A dosing pump's mounting plate stands above an instrument's base plate on two of these, placed 29 mm to either side of the pump's screw axis. Between the plates hangs the pump's motor, 35.2 mm square and 34 mm long, which needs at least 5 mm of air below it and 4 mm beside it; both plates are 6.35 mm thick with 4.5 mm holes for M4 × 16 button screws. A spring anchored to the base pulls the pump down with up to 18 N, 28 mm to one side of the pillars' common plane; the pump must stand square, and 400 are needed a year.

The motor's 34 mm and the air below it call for at least 39 mm, so the length is 40. Both ends are faced square, since the two pillars alone set the pump's height and tilt.

A round bar of 6061-T6, sawn, faced and tapped, does this without any other machining. At 12 mm across it leaves 5.4 mm to the motor. Its broad ends resist the spring's tilt: 18 N × 28 mm is 504 N mm, and over two pillars with 5.6 mm from centre to the chamfer's edge that is 45 N at each. A tightened M4 screw clamps many times harder, so the joints stay shut.

Each end has an M4 thread 13 mm deep; the screws use 9.6 mm of it. Solid metal remains between the two blind holes. A 0.4 mm chamfer keeps burrs off the plates.

CAD program (CadQuery, mm):

```python
"""Pump pillar."""

import math
import cadquery as cq

PITCH = {2.5: 0.45, 3: 0.5, 4: 0.7, 5: 0.8, 6.35: 0.907}  # metric coarse, and 1/4-28 UNF
CORE = {2.5: 2.05, 3: 2.5, 4: 3.3, 5: 4.2, 6.35: 5.5}
PUMP_PILLAR_L = 40


def tap_blind(d, depth):
    """Blind tapped hole, as a solid going up from the origin."""
    core = CORE[d] / 2
    floor = depth + 3 * PITCH[d]
    tip = floor + core / math.tan(math.radians(70))
    return (
        cq.Workplane("XZ")
        .polyline([(0, 0), (d / 2, 0), (d / 2, depth), (core, depth), (core, floor), (0, tip)])
        .close()
        .revolve(360, (0, 0), (0, 1))
    )


d = 12
length = PUMP_PILLAR_L
thread = 4
depth = 13

hole = tap_blind(thread, depth)

result = (
    cq.Workplane("XY")
    .circle(d / 2)
    .extrude(length)
    .faces("|Z")
    .edges()
    .chamfer(0.4)
    .cut(hole)
    .cut(hole.mirror("XY").translate((0, 0, length)))
)
```
